Between a motor's pinion and the next gear of a small gearbox we need a reducing gear that turns freely on a fixed 1.5 mm steel pin. Heights are from the gearbox's inner face.

Driving side: 9 teeth, module 0.4, shifted outward by 0.3 module, 5.8 mm from the pin, teeth from 9.0 to 11.6. Driven side: 26 teeth, module 0.5, shifted inward by 0.3, 8.75 mm from the pin, from 11.0 to 12.0. Pressure angle is 20 degrees on both. The bosses at the ends of the pin leave 9.2 to 12.3. Another gear's rim passes 1.57 mm from the pin's axis, up to height 9.0.

It runs at 8,100 rpm in grease and passes up to 5.5 mN m. Plan for 40,000 a year.

Both centre distances fix the tooth counts: 2 × 5.8/0.4 - 9 = 20 on the driven wheel and 2 × 8.75/0.5 - 26 = 9 on the pinion. I mould the two in one piece of acetal, so no joint has to carry the torque.

The wheel is 1.1 mm wide, from 9.5 to 10.6, inside the width of the motor's pinion. The small pinion goes on to 12.2 and covers the whole width of the next gear. Its tooth force is about 5.5/2.25 = 2.4 N.

The bore is 1.58 mm, which gives 0.08 mm of running play. A thrust hub of 1.55 mm radius stands 0.2 mm below the wheel, so the gear rubs on a small ring and keeps 0.1 mm of play at each end. The wheel's underside lies 0.5 mm above the neighbouring rim, less the play of both gears. The web between hub and teeth is sunk by 0.3 mm, and the gate's mark lies there, out of contact.

CAD program (build123d, mm):

```python
"""First gear."""

import math
from functools import cache
from build123d import *

DRAFT = 1.0
LOW = (Align.CENTER, Align.CENTER, Align.MIN)
SIDES = (1, -1)
BOX_T = 13.7
RUN, LEAD_IN = 0.08, 0.3  # running play on the diameter, chamfer of a bore
BACKLASH = 0.08  # the teeth are greased
STAGES = [(9, 20), (9, 26), (10, 30), (13, 27), (10, 30)]  # pinion and wheel from motor to output, 120:1
MODULES = (0.4, 0.5, 0.5, 0.5, 0.5)
SHIFTS = (0.3, 0.3, 0.3, 0.15, 0.3)  # outward on the pinion, inward on its wheel
PIN_D = 1.5
FIRST_GEAR_Z = ((9.5, 10.6), (10.6, 12.2))
GEAR_WALL = 0.8
THRUST_H = 0.2
GATE_WELL = 0.4


def polar(r, degrees):
    return r * math.cos(math.radians(degrees)), r * math.sin(math.radians(degrees))


def tip_radius(stage, member):
    """Of the pinion (0) or the wheel (1) of a stage."""
    return MODULES[stage] * (STAGES[stage][member] / 2 + 1 + SIDES[member] * SHIFTS[stage])


def root_radius(stage, member):
    return tip_radius(stage, member) - 2.25 * MODULES[stage]


def drafted(sketch, z0, z1, angle=DRAFT):
    """The sketch extruded from height z0 to z1; its walls lean in by the angle on the way, or out if that is negative."""
    way = math.copysign(1, z1 - z0)
    neutral = Plane((0, 0, z0), z_dir=(0, 0, way))
    solids = []
    for face in sketch.faces():
        solid = Solid.extrude(face.moved(Location((0, 0, z0))), (0, 0, z1 - z0))
        walls = [f for f in solid.faces() if abs(f.normal_at().Z) < 0.5]
        solids.append(solid.draft(walls, neutral, angle) if angle else solid)
    return Part(solids)


def disc(radius, *places):
    with BuildSketch() as sketch:
        with Locations(*(places or [(0, 0)])):
            Circle(radius)
    return sketch.sketch


def lead_in(diameter, place, z, way, size=LEAD_IN):
    """The chamfer at the mouth of a bore that runs from height z up (1) or down (-1)."""
    mouth = Plane((*place, z), z_dir=(0, 0, way))
    return Solid.make_cone(diameter / 2 + size, diameter / 2 - size, 2 * size, mouth)


def gear_outline(stage, member):
    """Involute teeth at 20 degrees with round roots, the first one on the x axis."""
    teeth, module, shift = STAGES[stage][member], MODULES[stage], SIDES[member] * SHIFTS[stage]
    pressure, pitch = math.radians(20), module * teeth / 2
    base, tip, root = pitch * math.cos(pressure), tip_radius(stage, member), root_radius(stage, member)
    thickness = module * (math.pi / 2 + 2 * shift * math.tan(pressure)) - BACKLASH / 2

    def half_angle(r):
        roll = math.acos(min(base / r, 1))
        return math.degrees(thickness / (2 * pitch) + math.tan(pressure) - pressure - math.tan(roll) + roll)

    radii = (base, (base + tip) / 2, tip)
    edges = []
    for k in range(teeth):
        middle, step = k * 360 / teeth, 360 / teeth
        rise, fall = ([polar(r, middle + way * half_angle(r)) for r in radii] for way in (-1, 1))
        edges += [Edge.make_three_point_arc(*rise), Edge.make_line(rise[-1], fall[-1]), Edge.make_three_point_arc(*fall[::-1]),
                  Edge.make_three_point_arc(fall[0], polar(root, middle + step / 2), polar(base, middle + step - half_angle(base)))]
    return Face(Wire(edges))


def gear_web(stage, heights, bore):
    """The flat side of a compound gear: the way it looks, its height, the height of its sunk web, and the web's radii."""
    wheel_z, pinion_z = heights
    way, face = (1, wheel_z[1]) if pinion_z < wheel_z else (-1, wheel_z[0])
    depth = min(GATE_WELL, wheel_z[1] - wheel_z[0] - GEAR_WALL)
    return way, face, face - way * depth, (bore / 2 + GEAR_WALL, root_radius(stage, 1) - GEAR_WALL)


def compound_gear(stage, heights, bore):
    """The wheel of one stage, in one piece with the pinion of the next. It runs on a thrust hub, and is gated in its sunk web."""
    way, face, web, (hub_r, rim_r) = gear_web(stage, heights, bore)
    with BuildPart() as gear:
        for teeth, (z0, z1) in zip((gear_outline(stage, 1), gear_outline(stage + 1, 0)), heights):
            with BuildSketch(Plane.XY.offset(z0)):
                add(teeth)
            extrude(amount=z1 - z0)
        add(drafted(disc(rim_r), web, face, 0), mode=Mode.SUBTRACT)
        add(drafted(disc(hub_r), web, face + way * THRUST_H, 0))
        Cylinder((bore + RUN) / 2, BOX_T, align=LOW, mode=Mode.SUBTRACT)
        add(lead_in(bore, (0, 0), heights[1][way < 0], way), mode=Mode.SUBTRACT)
    return gear.part


@cache
def make_first_gear():
    return compound_gear(0, FIRST_GEAR_Z, PIN_D)


result = make_first_gear()
```
